Three jaws of an electric gripper slide in this housing, which also closes the gearing above. Datum: gripper axis; z = 0 on the finger side, the gear plate at z = 25.

- Jaws at 90°, 210°, 330°: 56 mm long, middle moving from radius 34 to 69. T-section: neck 11 mm wide up to z = 6, foot 19 x 9 mm. A 4 mm stop screw stands 2 mm above each foot.
- 520 N outward on each jaw, 63.5 mm below z = 0.
- Output shafts at radius 53.8, 71.6° + 120°k: bushes 12 x 5 mm, 19 mm pinions from z = 6.2 to 15.2 in racks on the jaws' feet, seals running in 20 mm bores. Idlers at radius 26, 45.4° + 120°k: bushes 8 x 5 mm.
- Gear plate: radius 91, cut off at y = ±76; its O-ring lies on this housing at radius 71; M5 threads beyond it at (±38, ±67), M4 screws from it at (±63, ±43), 4 mm dowels at (-40, 46), (16, -60).
- Below: three M6 threads at radius 25, 30° + 120°k, with 9 mm sleeves, 4 mm long.
- Swarf, coolant. 400 a year.

The load that matters is tilting: 520 N at 70 mm from the ledges is 36 Nm on each jaw. The slots therefore run out to 98 mm, so that all 56 mm of the jaw stay supported when it is fully open.

Only the jaws and the shafts beside them need the full 25 mm of height. Three arms, 58 mm wide, carry the slots, and an 8 mm disc between them takes most of the screws to the gear plate. This saves weight at the robot's end.

It is milled from 6061-T6, the slots with a disc cutter, and hard anodised. The coat gives the steel jaws and the shaft seals a hard surface; bush and sleeve seats, dowel holes and threads are masked.

A slot in each roof, 5 mm wide and 2.5 mm deep, lets the stop screw travel 36 mm, 0.5 mm past the stroke at each end, and then keeps the jaw in. The second dowel hole is a short slot, so both dowels always enter. Screws from the finger side are counterbored.

The model, in CadQuery:

```python
"""Guide housing."""

from math import acos, atan2, cos, degrees, hypot, radians, sin, sqrt
import cadquery as cq

JAW_ANGLES = (90, 210, 330)
GUIDE_H = 25
BODY_L = 152
DISC_R, DISC_T = 91, 8
ARM_R, ARM_W, ARM_CHAMFER, ARM_BLEND = 98, 58, 5, 15
NECK_W, NECK_H, FOOT_W, FOOT_H = 11, 6, 19, 9  # T-slot
LEDGE_CHAMFER = 0.25  # clears the corner that grinding leaves on the jaw
ARM_HOLE_R, ARM_HOLE = 94.5, (3, 6)  # in the back of each arm
CORNER_SCREWS = [(38, 67), (-38, -67), (-38, 67), (38, -67)]  # M5, through the gear plate
GUIDE_DOWELS = [(-40, 46), (16, -60)]
DOWEL_DEPTH = 5.8
DOWEL_SLOT = 1  # the second dowel of a pair goes into a slot, so much longer than wide
WING_SCREWS = [(x, y) for x in (-63, 63) for y in (-43, 43)]
STAR_SCREW_R = 25
STROKE, JAW_CLOSED, JAW_AT = 35, 34, 51  # radius of the jaw's middle
STOP_SLOT_W = 5
STOP_SLOT_D = 2.5
CENTRAL_PINION, IDLER_WHEEL, OUTPUT_WHEEL = (1, 12, 0.4), (1, 40, -0.4), (1, 25, 0.4)
RACK_PINION = (1, 17, 0)


def pitch_r(gear):
    return gear[0] * gear[1] / 2


def polar(r, angle):
    return (r * cos(radians(angle)), r * sin(radians(angle)))


def swung(point, angle):
    return polar(hypot(*point), degrees(atan2(point[1], point[0])) + angle)


def at_each_jaw(point):
    return [swung(point, a) for a in JAW_ANGLES]


RACK_Y = FOOT_W / 2 - RACK_PINION[0]  # pitch line
OUTPUT_AT = (JAW_AT, -RACK_Y - pitch_r(RACK_PINION))  # along and across its jaw
IDLER_R = pitch_r(CENTRAL_PINION) + pitch_r(IDLER_WHEEL)
IDLER_TO_OUTPUT = pitch_r(IDLER_WHEEL) + pitch_r(OUTPUT_WHEEL)
IDLER_ANGLE = degrees(atan2(OUTPUT_AT[1], OUTPUT_AT[0])
                      - acos((IDLER_R**2 + hypot(*OUTPUT_AT)**2 - IDLER_TO_OUTPUT**2) / (2 * IDLER_R * hypot(*OUTPUT_AT))))
IDLER_AT = polar(IDLER_R, IDLER_ANGLE)
OUTPUTS, IDLERS = at_each_jaw(OUTPUT_AT), at_each_jaw(IDLER_AT)
BUSH_L = 5
STAR_ANGLES = (30, 150, 270)
STAR_SCREWS = [polar(STAR_SCREW_R, a) for a in STAR_ANGLES]
STAR_SLEEVE = (6.4, 9, 4)
PITCH = {2.5: 0.45, 3: 0.5, 4: 0.7, 5: 0.8, 6: 1, 8: 1.25}
CLEAR = {2.5: 2.9, 3: 3.4, 4: 4.5, 5: 5.5, 6: 6.6, 8: 9}
COUNTERBORE = {3: 6.5, 4: 8, 5: 10, 6: 11, 8: 15}
UP, DOWN = 1, -1


def holes(body, points, z, way, *steps, lead_in=0):
    """Cuts coaxial (diameter, depth) steps from each point along way."""
    starts = cq.Workplane(origin=(0, 0, z)).pushPoints(points)
    for d, depth in steps:
        body = body.cut(starts.circle(d / 2).extrude(way * depth))
    if lead_in:
        r = steps[0][0] / 2
        cone = cq.Solid.makeCone(r + lead_in, r, lead_in, dir=cq.Vector(0, 0, way))
        body = body.cut(starts.eachpoint(lambda loc: cone.moved(loc), True))
    return body


def tapped(body, points, z, way, size, depth):
    """Blind threads, drilled two and a half pitches deeper."""
    return holes(body, points, z, way, (size, depth), (size - PITCH[size], depth + 2.5 * PITCH[size]))


def counterbored(body, points, z, way, size, through, depth):
    return holes(body, points, z, way, (CLEAR[size], through), (COUNTERBORE[size], depth))


def sleeve_seats(body, points, z, way, sleeve):
    """Each takes half of a centring sleeve."""
    return holes(body, points, z, way, (sleeve[1], sleeve[2] / 2 + 0.1), lead_in=0.3)


def dowel_pair(body, points, z, way, d, depth, lead_in=0.3):
    """A round hole for the first dowel, and for the second a slot that points at it."""
    (x0, y0), (x1, y1) = points
    body = holes(body, [(x0, y0)], z, way, (d, depth), lead_in=lead_in)
    plane = cq.Plane(origin=(x1, y1, z), xDir=(x1 - x0, y1 - y0, 0), normal=(0, 0, way))
    return body.cut(cq.Workplane(plane).slot2D(DOWEL_SLOT + d, d).extrude(depth))


def near(edge, points):
    """Whether an upright edge stands at one of these points of the plan."""
    c = edge.Center()
    return any(hypot(c.x - x, c.y - y) < 0.1 for x, y in points)


def mirrored(points):
    """A closed outline from its right half, given from front to back."""
    return [*points, *[(-x, y) for x, y in points[::-1]]]


def along_jaws(shape):
    """Joins three copies of a shape that lies along +x, one for each jaw."""
    first, second, third = [shape.rotate((0, 0, 0), (0, 0, 1), a) for a in JAW_ANGLES]
    return first.union(second).union(third)


def arms(length, height):
    return along_jaws(cq.Workplane().box(length, ARM_W, height, centered=(False, True, False)))


def guide_outline():
    """The plan of the guide, at its full height."""
    below = cq.Workplane().center(0, -(BODY_L + DISC_R) / 2).rect(2 * DISC_R, DISC_R).extrude(GUIDE_H)
    plan = (
        cq.Workplane()
        .circle(DISC_R)
        .extrude(GUIDE_H)
        .cut(below)
        .union(arms(ARM_R + 5, GUIDE_H))
        .intersect(cq.Workplane().circle(ARM_R).extrude(GUIDE_H))
    )
    for r, blend in ((DISC_R, 6.2), (ARM_R, 3)):
        corners = [p for side in (1, -1) for p in at_each_jaw((sqrt(r**2 - ARM_W**2 / 4), side * ARM_W / 2))]
        plan = plan.edges("|Z").filter(lambda e: near(e, corners)).fillet(blend)
    return plan


def guide_skin():
    """Disc with three arms, z = 0 at the finger side."""
    skin = (
        arms(ARM_R + 20, GUIDE_H - DISC_T)
        .edges("|Z")
        .filter(lambda e: hypot(e.Center().x, e.Center().y) < ARM_W)
        .fillet(ARM_BLEND)
        .faces("<Z")
        .edges()
        .chamfer(ARM_CHAMFER)
    )
    disc = cq.Workplane(origin=(0, 0, GUIDE_H - DISC_T)).circle(ARM_R + 20).extrude(DISC_T)
    skin = skin.union(disc).intersect(guide_outline())
    neck, foot = NECK_W / 2, FOOT_W / 2
    t_slot = (
        cq.Workplane("YZ")
        .polyline(mirrored([(neck, 0), (neck, NECK_H - LEDGE_CHAMFER), (neck + LEDGE_CHAMFER, NECK_H), (foot, NECK_H), (foot, NECK_H + FOOT_H)]))
        .close()
        .extrude(ARM_R + 5)
    )
    skin = skin.cut(along_jaws(t_slot))
    return holes(skin, at_each_jaw((ARM_HOLE_R, 0)), GUIDE_H, DOWN, ARM_HOLE)


guide = guide_skin()
guide = holes(guide, OUTPUTS, GUIDE_H, DOWN, (20, GUIDE_H - NECK_H), (12, GUIDE_H - NECK_H + BUSH_L), (10.5, GUIDE_H), lead_in=0.8)
guide = holes(guide, IDLERS, GUIDE_H, DOWN, (8, BUSH_L), lead_in=0.3)
stop_slots = (
    cq.Workplane(origin=(0, 0, NECK_H + FOOT_H))
    .polarArray(JAW_CLOSED + STROKE / 2, JAW_ANGLES[0], 360, 3)
    .slot2D(STROKE + STOP_SLOT_W, STOP_SLOT_W)
    .extrude(STOP_SLOT_D)
)
guide = guide.cut(stop_slots)
guide = dowel_pair(guide, GUIDE_DOWELS, GUIDE_H, DOWN, 4, DOWEL_DEPTH)
guide = counterbored(guide, CORNER_SCREWS, GUIDE_H - DISC_T, UP, 5, DISC_T, 5)
guide = tapped(guide, [p for p in WING_SCREWS if p[1] < 0], GUIDE_H, DOWN, 4, 6.6)
guide = holes(guide, [p for p in WING_SCREWS if p[1] > 0], GUIDE_H, DOWN, (4, DISC_T))
guide = tapped(guide, STAR_SCREWS, 0, UP, 6, 13)
guide = sleeve_seats(guide, STAR_SCREWS, 0, UP, STAR_SLEEVE)

result = guide
```
